- The left wall of a drone's battery bay. A gloved hand pushes the 9 kg battery in from the rear, up to 8 mm off line.
- Datum: middle of the battery's front end when home; x right, y rear, z up, mm.
- Battery: x ±41, z ±111, y 0 to 258. A socket block stands out on its right side to x 81, at z ±55, y 215 to 253; the battery must not go in the other way up.
- A deck plate lies above at z 124.5; M4 screws come down through it at x -55, y 15 and 195.
- The bay's floor has a side flange, outer face at x -41.5; 3.2 mm rivets join it at z -119, y 20, 135 and 250.
- An 8 mm lock pin crosses at y 262.5, z 90; its height may be 1 mm off.
- Tank walls: x -50 below z 25 as far as y 207, and a floor at z -126.5.
- Also to be cleared: a cable grommet under the deck, x -46 to -82, y 215 to 251; a skirt that hangs down to z 119 at y 257 to 267; a wing of the bay's floor, top at z -111, out to x -67 from y 272 on.
- Touchdown load: 265 N down, half the battery's.
- 200 a year, hosed daily.

It is a thin wall with a few tabs, so I cut it by laser and bend it from 1.5 mm 5052, which bends without cracking. At 200 a year that needs no tool of its own.

The wall's inner face stands at x -41.5, 0.5 mm off the battery, and its outer face at -43 stays clear of the tank. The top edge turns outward as a 22 mm flange under the deck. Pressed-in nuts in its 5.4 mm holes take the screws, since nobody can hold a nut there. The 265 N hangs on two screws, so it bends only the flange beside each, not all its 214 mm. The battery's middle is at y 129, so the rear screw takes 265 x 114 / 180 = 168 N, about 13 mm from the wall. The nut's 8 mm head grips the flange from below, so the free part that bends is 9 mm, and the load spreads over some 26 mm of flange. That gives 168 x 9 / (26 x 1.5² / 6), about 155 MPa. 5052-H32 typically yields at 193, but only about 160 is guaranteed. It holds, but with little to spare.

At the rear a flap 20 mm long flares out at 25°, about 8.5 mm, to catch a battery that comes in off line. Square corners there could cut the hand that pushes the battery or pulls the pin, so its two free corners are rounded to 5 mm, and all edges are deburred after cutting. The lock pin gets an upright slot, 8.3 wide and 10.3 high, so its height needn't match exactly. A large window with 25 mm corners takes out mass and lets water drain.

The model, in build123d:

```python
"""Battery guide."""

from build123d import *

ARM_Z = 576  # the drone's arms over the ground
PLATE_T = 2
FRAME_GAP = 48  # between the deck plate and a second plate above it; the arms' height is midway
LOWER_Z = ARM_Z - FRAME_GAP / 2 - PLATE_T
CLINCH_HOLE, RIVET_HOLE = 5.4, 3.3
RAIL_D = 18
RAIL_Z = 304
PACK_T = 82
PACK_W = 222
PACK_H = 258
PACK_PLUG_H = 38
PACK_PLUG_Z = 234
PLUG_X = 62
PLUG_UP = 33
PLUG_BODY = (22, 42, 19.5)
PLUG_SCREW = 13
GUIDE_T, GUIDE_BEND, BAY_PLAY = 1.5, 1.5, 0.5
PACK_Z = RAIL_Z + RAIL_D / 2 + GUIDE_T + PACK_W / 2
GUIDE_X, GUIDE_HIGH = PACK_T / 2 + BAY_PLAY, LOWER_Z - PACK_Z
GUIDE_FROM, GUIDE_TO, GUIDE_TOP, GUIDE_TOP_TO, MOUTH_HIGH = -3, 273, 22, 211, 116
FLARE_L = 20
FLARE_ANGLE = 25
FLARE_CORNER = 5  # a hand passes here; all edges are deburred too
GUIDE_WINDOWS, BLOCK_SLOT = {-1: (22, 240), 1: (22, 150)}, 116  # only the right guide passes the socket block, so the pack goes in one way up
GUIDE_SCREW_X, GUIDE_SCREW_YS, WINDOW_HALF = 55, (15, 195), 92
TAB_LOW, TAB_HIGH, TAB_OUT = 10, 55, 36
FLOOR_FLANGE = 12.5
FLOOR_TO = 266
FLOOR_RIVETS = (20, 135, 250)
FLOOR_RIVET_Z = 8
STOP_D = 8
STOP_Z = 90
STOP_Y = PACK_H + 4.5
STOP_HOLE, STOP_SLOT = STOP_D + 0.3, 2  # a hole in one guide and an upright slot in the other, so their heights needn't agree
UP = (Align.CENTER, Align.CENTER, Align.MIN)
DOWN = (Align.CENTER, Align.CENTER, Align.MAX)
CLEAR = {3: 3.4, 4: 4.5, 5: 5.5, 6: 6.6}


def rod(start, way, d, length, mode=Mode.ADD):
    with Locations(Plane(start, z_dir=way)):
        Cylinder(d / 2, length, align=UP, mode=mode)


FLOOR_TOP, BEND_OUT = -PACK_W / 2, GUIDE_BEND + GUIDE_T
TAB_Y = PACK_PLUG_Z - PACK_PLUG_H / 2 - BAY_PLAY - PLUG_BODY[2]
FLARES = {-1: [(FLOOR_TOP + 2, MOUTH_HIGH)], 1: [(FLOOR_TOP + 2, -BLOCK_SLOT / 2), (BLOCK_SLOT / 2, MOUTH_HIGH)]}
PLUG_SCREWS = [(PLUG_X, PLUG_UP + s * PLUG_SCREW) for s in (1, -1)]


def flange(root, out, toward, width, angle, length):
    """A bend and the flat beyond it. `root`: the middle of the sheet's edge, on the inside of the bend; the sheet runs on along `out`, and turns `toward`."""
    root, out, toward = Vector(root), Vector(out), Vector(toward)
    axis = Axis(root + toward * GUIDE_BEND, out.cross(toward))
    with BuildPart() as bent:
        with BuildSketch(Plane(root - toward * GUIDE_T / 2, x_dir=axis.direction, z_dir=out)) as edge:
            Rectangle(width, GUIDE_T)
        revolve(axis=axis, revolution_arc=angle)
        extrude(edge.sketch.face().rotate(axis, angle), length)
    return bent.part


def guide_web(side):
    """The flat upright of the right (1) or left (-1) guide, with x along the pack."""
    low, top, (first, last) = FLOOR_TOP - FLOOR_FLANGE, GUIDE_HIGH - BEND_OUT, GUIDE_WINDOWS[side]
    with BuildSketch() as web:
        Polygon((GUIDE_FROM, low), (FLOOR_TO, low), (FLOOR_TO, FLOOR_TOP + 2), (GUIDE_TO, FLOOR_TOP + 2), (GUIDE_TO, MOUTH_HIGH), (GUIDE_TOP_TO, MOUTH_HIGH), (GUIDE_TOP_TO, top), (GUIDE_FROM, top), align=None)
        fillet(web.vertices().group_by(Axis.Y)[0], 4)
        with Locations(((first + last) / 2, 0)):
            RectangleRounded(last - first, 2 * WINDOW_HALF, 25, mode=Mode.SUBTRACT)
        if side > 0:
            with Locations((TAB_Y - BEND_OUT - 2, 0)):
                Rectangle(GUIDE_TO, BLOCK_SLOT, align=(Align.MIN, Align.CENTER), mode=Mode.SUBTRACT)
            with Locations((TAB_Y - BEND_OUT, TAB_LOW)):
                Rectangle(2, TAB_HIGH - TAB_LOW, align=(Align.MAX, Align.MIN))
        with Locations((STOP_Y, STOP_Z)):
            if side > 0:
                Circle(STOP_HOLE / 2, mode=Mode.SUBTRACT)
            else:
                SlotCenterToCenter(STOP_SLOT, STOP_HOLE, rotation=90, mode=Mode.SUBTRACT)
        with Locations(*[(y, FLOOR_TOP - FLOOR_RIVET_Z) for y in FLOOR_RIVETS]):
            Circle(RIVET_HOLE / 2, mode=Mode.SUBTRACT)
    return web.sketch


side = -1

outside, out = side * (GUIDE_X + GUIDE_T), (side, 0, 0)
with BuildPart() as guide:
    extrude(Plane.YZ.offset(side * GUIDE_X) * guide_web(side), GUIDE_T, dir=out)
    add(flange((outside, (GUIDE_FROM + GUIDE_TOP_TO) / 2, GUIDE_HIGH - BEND_OUT), (0, 0, 1), out, GUIDE_TOP_TO - GUIDE_FROM, 90, GUIDE_TOP - BEND_OUT))
    for low, high in FLARES[side]:
        add(flange((outside, GUIDE_TO, (low + high) / 2), (0, 1, 0), out, high - low, FLARE_ANGLE, FLARE_L))
    fillet([edge for tip in guide.faces().group_by(Axis.Y)[-1] for edge in tip.edges().sort_by(SortBy.LENGTH)[:2]], FLARE_CORNER)
    with Locations(*[(side * GUIDE_SCREW_X, y, GUIDE_HIGH) for y in GUIDE_SCREW_YS]):
        Cylinder(CLINCH_HOLE / 2, GUIDE_T, align=DOWN, mode=Mode.SUBTRACT)
    if side > 0:
        add(flange((outside, TAB_Y - BEND_OUT, (TAB_LOW + TAB_HIGH) / 2), (0, 1, 0), out, TAB_HIGH - TAB_LOW, 90, TAB_OUT - BEND_OUT))
        for x, z in PLUG_SCREWS:
            rod((x, TAB_Y, z), (0, -1, 0), CLEAR[4], GUIDE_T, Mode.SUBTRACT)

result = guide.part
```
